A welding robot's floor track rests on two long hollow beams. This part stands under a beam, spreads its load on the floor and ties it down.

Datum: the middle of the beam's underside, x along the beam, y outward.
- The beam is 200 mm wide (y = ±100) and is welded on.
- An M24 floor anchor with a 44 mm washer holds the part down. It must be tightened from above, beside the beam, with a socket about 50 mm across.
- An M16 levelling screw, 25 mm long, lifts the beam by up to 5 mm before grout is poured. It carries 1.2 kN.
- In service up to 15 kN passes down through the grout.
- Indoors, on concrete, with grinding dust.
- 640 a year.

The load is modest, so the part is a flat plate: S235, which welds to the beam, laser-cut at 25 mm and painted after welding. It measures 200 × 330 mm, so 15 kN presses on the grout with 15,000 / 66,000 = 0.23 MPa.

The plate sits 20 mm off the beam's centre. That leaves a 45 mm ledge for the weld on the inner side and 85 mm on the outer side for the fixings. The 26 mm anchor hole is 45 mm from the beam's face, so a 50 mm socket turns with 20 mm to spare.

The levelling thread lies 60 mm beside the anchor, so both can be reached at once. The thickness serves this thread: after 5 mm of lift, 20 mm of an M16 screw still holds. Corners are rounded 15 mm and the rim is broken 0.4 mm for the hands that set the bed. The anchor hole is laser-cut; the thread is drilled and tapped in a jig.

The model, in FreeCAD:

```python
"""Bed foot. The origin is the middle of the plate's underside: 20 mm outward of the middle of the beam's underside, and 25 mm below it."""

import FreeCAD as App
import Part
from FreeCAD import Vector

CLEARANCE = {3: 3.4, 4: 4.5, 5: 5.5, 6: 6.6, 8: 9, 10: 11, 12: 13.5, 16: 17.5, 20: 22, 24: 26}
EDGE_BREAK = 0.4  # on the plates whose cut edges a hand meets

FOOT = (200, 330, 25)
FOOT_ANCHOR = 125
ANCHOR = 24
JACK, JACK_BESIDE = 16, 60  # a levelling screw by each anchor


def break_edges(plate):
    """Chamfers the rim and the windows of a plate, on both faces."""
    return plate.makeChamfer(EDGE_BREAK, [e for e in plate.Edges if e.BoundBox.ZLength < 0.01])


FOOT_HOLE = Part.makeCylinder(CLEARANCE[ANCHOR] / 2, FOOT[2], Vector(0, FOOT_ANCHOR, 0))
FOOT_JACK = Part.makeCylinder(JACK / 2, FOOT[2], Vector(JACK_BESIDE, FOOT_ANCHOR, 0))

foot = Part.makeBox(*FOOT, Vector(-FOOT[0] / 2, -FOOT[1] / 2, 0))
foot = foot.makeFillet(15, [e for e in foot.Edges if e.BoundBox.ZLength > FOOT[2] / 2])
foot = break_edges(foot)
foot = foot.cut([FOOT_HOLE, FOOT_JACK])

result = foot
Part.show(result)
```
